A robot's upper body stands on its chassis through two of these cross-members. Each spans the 400 mm between two lengthwise frame bars, 40 mm high, whose 8.2 mm slots take M8 button heads.

Measured from its middle, it rests on two round feet, 36 mm across, at 115 mm to each side. A vertical M6 screw at each foot clamps it down from above, through a 30 × 36 mm steel plate and the 2 mm aluminium floor that lies on the bar. When the robot brakes on a slope, a foot pushes up with as much as 300 N. The front piece also holds a small laser scanner on its forward face, by two M5 screws 74 mm apart. It works in dust and splashes. Production takes 20 a year.

The feet stand 85 mm in from the ends, so 300 N at each bends the bar with 300 × 0.085 = 25.5 N m. A 40 × 40 mm profile in 6063-T6 takes that and has the same height as the bars that it joins, so it lies flush with them.

It is sawn to 400 mm, with an M8 thread 18 mm deep in the core at each end. The end screws' heads sit in the neighbours' slots.

Two 6.6 mm holes run vertically through it, 230 mm apart, for the clamping screws. They pass through the open slots, so the plate above, through the floor, and the foot below have to bear on the profile's lips and corners; both are wide enough for that.

The scanner hangs on nuts in the forward slot and needs no holes. Front and rear bars are therefore the same piece.

CAD program (FreeCAD, mm):

```python
"""Riser bar. It runs along z from one end at z = 0, so its middle is at z = 200; +y is up."""

import math
import FreeCAD as App
import Part
from FreeCAD import Vector

CLEAR = {2.5: 2.9, 3: 3.4, 4: 4.5, 5: 5.5, 6: 6.6, 8: 9, 12: 13}  # clearance holes


def ring_of(pcd, count, start=0.0):
    return [(pcd / 2 * math.cos(a), pcd / 2 * math.sin(a)) for a in (math.radians(start + 360 * k / count) for k in range(count))]


RAIL_X = 115
PROFILE, SLOT, SLOT_LIP, CORE, CORNER_VOID = 40, 8.2, 4.5, 6.8, (13.6, 18.3)  # slot 8 profile
FRAME_X = 220
CROSS = 2 * FRAME_X - PROFILE


def section_face(outline, voids):
    wires = [Part.makePolygon([Vector(x, y, 0) for x, y in points + points[:1]]) for points in [outline] + voids]
    return Part.makeFace(wires, "Part::FaceMakerBullseye")


def quarters(points):
    return [(x * c - y * s, x * s + y * c) for c, s in ((1, 0), (0, 1), (-1, 0), (0, -1)) for x, y in points]


def frame_section():
    """Light 40 x 40 profile, slot 8, with a core that takes M8."""
    half = [(20, SLOT / 2), (20 - SLOT_LIP, SLOT / 2), (20 - SLOT_LIP, 6.2), (18.3, 6.2), (18.3, 12), (13.2, 12), (5.2, 4), (6, 2)]
    side = [(19.4, -19.4), (20, -18), *[(x, -y) for x, y in half], *half[::-1], (20, 18)]
    near, far = CORNER_VOID
    corners = quarters([(near, near), (far, near), (far, far), (near, far)])
    return quarters(side), [ring_of(CORE, 16), *[corners[4 * k : 4 * k + 4] for k in range(4)]]


END_THREAD = 18


def profile(length, across=(), ends=()):
    """A length along z. Across: holes (z, d) along y through its middle. Ends: threads (z, d, deep) in its core."""
    bar = section_face(*frame_section()).extrude(Vector(0, 0, length))
    for z, d in across:
        bar = bar.cut(Part.makeCylinder(d / 2, 2 * PROFILE, Vector(0, -PROFILE, z), Vector(0, 1, 0)))
    for z, d, deep in ends:
        bar = bar.cut(Part.makeCylinder(d / 2, deep, Vector(0, 0, z - deep if z else 0)))
    return bar


result = profile(CROSS,
                 [(CROSS / 2 + side * RAIL_X, CLEAR[6]) for side in (-1, 1)],
                 [(0, 8, END_THREAD), (CROSS, 8, END_THREAD)])
Part.show(result)
```
